An arm's outer elbow turns on a fixed upright 40 mm pin between two fork plates. We need the hub that turns there and carries the next link; 12 a year.

Heights run from the lower fork's inner face; the upper one is at 134 mm.

- Two taper roller bearings 32008 (40 x 68 x 19, outer ring 14.5 wide), inner rings' outer faces at 30 and 122.
- Shaft seals 50 x 68 x 8 at 21 to 29 and 123 to 131.
- From below, a lined brake ring is pushed in with 6.4 kN and holds 290 N m. Its cone stands at 25 degrees to the axis, 103.1 across at height 3 and 90.0 at 17. As its lining wears by 1.2, it rises 2.8 more.
- The next link, a 60 x 120 tube centred at 67, is coped to the hub and welded.
- The previous link ends 58 mm from the axis.
- Load: 460 N m of tilt and 0.8 kN down.

Everything here is round about one axis, so the hub is turned from S355 hollow bar, which also welds to the link. The bearing seats are bored after welding, because the weld pulls them out of round.

The outside is 110 mm, which clears the previous link by 3 mm. The length of 130 mm leaves 2 mm at each fork. Two shoulders, 54 mm apart, face outward and take the outer rings. Between the rings' middles the lever is 68.5 mm: 460 N m / 0.0685 m = 6.7 kN on each bearing. The seats are 0.04 mm under size for a press fit.

The brake cone is cut into the lower end, 18 mm deep, so the worn ring still has 0.2 mm of room: 1.2 mm / sin 25 = 2.8 mm of rise brings its top to 19.8, and the cone ends at 20. Its wall grows from 3 to 11 mm, and the ring's wedging stretches it with about 17 MPa.

Between the shoulders the bore opens to 96 mm, which saves 1.5 kg and leaves a 7 mm wall.

The model, in build123d:

```python
"""High hub. Its z counts from its own lower end, 2 mm above the lower fork's inner face."""

import math
from build123d import *

PRESS = 0.04  # interference of a press fit in metal; plastics take twice as much
HUB_D = 110
HUB_H = 130
HUB_GAP = 2
SMALL = dict(bore=40, outer=68, width=19, cup=14.5, sleeve=50, nut_d=58, nut_t=9)  # ISO 355 32008, DIN 981 KM8
TOP_CONE = 10
SKIRT_D = 104
SKIRT_H = 18
FOOT_SLEEVE_L = 30
HUB_ROOM = 96
HUB_LAND = 5
BRAKE_CONE = 25


def cos(degrees):
    return math.cos(math.radians(degrees))


def tan(degrees):
    return math.tan(math.radians(degrees))


def turned(*corners, mode=Mode.ADD):
    """Revolves corners (diameter, z) about z; a third number chamfers that corner."""
    points, outline = [Vector(c[0] / 2, c[1]) for c in corners], []
    for k, (corner, point) in enumerate(zip(corners, points)):
        near = points[k - 1], points[(k + 1) % len(points)]
        outline += [point + (p - point).normalized() * corner[2] for p in near] if len(corner) > 2 else [point]
    with BuildSketch(Plane.XZ) as sketch:
        Polygon(*outline, align=None)
    revolve(sketch.sketch, Axis.Z, mode=mode)


def cup_seats(size, height):
    """Heights of the two shoulders in a hub."""
    return FOOT_SLEEVE_L - HUB_GAP + size["width"], height - TOP_CONE - size["width"]


def brake_cone(z, lining=0):
    """Diameter of the cone in a hub's lower end at this height, or of a lining's inside."""
    return SKIRT_D - 2 * z * tan(BRAKE_CONE) - 2 * lining / cos(BRAKE_CONE)


size = SMALL
height = HUB_H

seat, (low, high) = size["outer"] - PRESS, cup_seats(size, height)
with BuildPart() as part:
    turned((SKIRT_D, 0), (HUB_D, 0, 0.5), (HUB_D, height, 1), (seat, height, 1), (seat, high), (seat - 8, high), (seat - 8, high - HUB_LAND), (HUB_ROOM, high - HUB_LAND),
           (HUB_ROOM, low + HUB_LAND), (seat - 8, low + HUB_LAND), (seat - 8, low), (seat, low), (seat, SKIRT_H, 1), (brake_cone(SKIRT_H), SKIRT_H))

result = part.part
```
